This is the fixed left end of a picture light's hinge. The turning middle part is pressed against it, and friction holds the head's angle. Distances run from the face between them.

- Middle part: 11.5 mm across, with a flat brass face.
- Steel arm, 6 mm outside, enters square to the axis at 7.5 mm and ends 2.4 mm from the axis. This end of the arm is otherwise closed, and must drain when the joined parts are plated.
- Shoulder screw on the axis: 3.96 mm shoulder, 7 mm head, underside of head at 13.6 mm.
- Under the head: disc springs 8 mm across, 2.3 mm high when fitted, pressing with 200 N.
- Stop pin in the middle part: 2 mm across, 3.85 mm from the axis, standing out 2 mm. Seen from the outer end, it must travel from 8 to 118 degrees clockwise of the arm, and may press on the stop with 85 N.
- Polished brass look; 20,000 a year.

One small barrel has to be bearing, spring seat, stop and arm socket. It is turned from S355, which brazes to the steel arm and runs, greased, against brass. Its 11.5 mm diameter continues the middle part, and it is 15 mm long.

The 4 mm bore gives the screw's shoulder 0.04 mm of play. From the outer end, an 8.3 mm recess takes the springs. Its floor lies at 13.6 - 2.3 = 11.3 mm, so the seated screw fixes their squeeze without any adjusting. The screw's head ends almost level with the barrel.

A curved track in the inner face, 2.2 mm wide and 2.3 mm deep, lets the pin travel 110 degrees with 0.3 mm under its tip. Walls of about 0.8 mm remain on either side of it. The 85 N on a 2 x 2 mm contact is only 21 MPa.

The arm's socket is 6.1 mm, leaving a braze gap. A 2.5 mm hole from its floor to the bore lets the plating baths run out.

The model, in FreeCAD:

```python
"""Friction knuckle."""

import FreeCAD as App
import Part
from FreeCAD import Vector
from math import cos, degrees, radians, sin

BOW_ANGLE = 45
SOCKET_D = 6.1
EDGE = 0.5
BARREL_D = 11.5
KNUCKLE_L = 15
SOCKET_SEAT = 2.4  # from the hinge axis to the end of the arm
VENT_D = 2.5  # lets the plating baths run through the left arm
RECESS_D, RECESS_DEPTH = 8.3, 3.7
PIVOT_BORE = 4
AIM = 20
TILT_UP, TILT_DOWN = 3, 107
PIN_D = 2
PIN_R = 3.85
TRACK_W, TRACK_DEPTH = 2.2, 2.3
TRACK_PLAY = degrees((TRACK_W - PIN_D) / 2 / PIN_R)
TRACK_START, TRACK_ARC = 180 + BOW_ANGLE + AIM - TILT_UP + TRACK_PLAY, TILT_UP + TILT_DOWN - 2 * TRACK_PLAY


def polar(radius, angle):
    return Vector(radius * cos(radians(angle)), radius * sin(radians(angle)), 0)


def arc_slot(radius, start, arc, width):
    inner, outer = radius - width / 2, radius + width / 2
    middle, end = start + arc / 2, start + arc
    end_tip = polar(radius, end) + polar(width / 2, end + 90)
    start_tip = polar(radius, start) + polar(width / 2, start - 90)
    arcs = [
        Part.Arc(polar(outer, start), polar(outer, middle), polar(outer, end)),
        Part.Arc(polar(outer, end), end_tip, polar(inner, end)),
        Part.Arc(polar(inner, end), polar(inner, middle), polar(inner, start)),
        Part.Arc(polar(inner, start), start_tip, polar(outer, start)),
    ]
    return Part.Face(Part.Wire([a.toShape() for a in arcs]))


knuckle = Part.makeCylinder(BARREL_D / 2, KNUCKLE_L)
top_edges = [e for e in knuckle.Edges if e.BoundBox.ZMin > KNUCKLE_L / 2]
knuckle = knuckle.makeChamfer(EDGE, top_edges)

bore = Part.makeCylinder(PIVOT_BORE / 2, KNUCKLE_L)
recess = Part.makeCylinder(RECESS_D / 2, RECESS_DEPTH, Vector(0, 0, KNUCKLE_L - RECESS_DEPTH))
knuckle = knuckle.cut(bore).cut(recess)

socket = Part.makeCylinder(SOCKET_D / 2, BARREL_D, Vector(SOCKET_SEAT, 0, KNUCKLE_L / 2), Vector(1, 0, 0))
vent = Part.makeCylinder(VENT_D / 2, SOCKET_SEAT, Vector(0, 0, KNUCKLE_L / 2), Vector(1, 0, 0))
track = arc_slot(PIN_R, TRACK_START, TRACK_ARC, TRACK_W).extrude(Vector(0, 0, TRACK_DEPTH))

result = knuckle.cut(socket).cut(vent).cut(track)
Part.show(result)
```
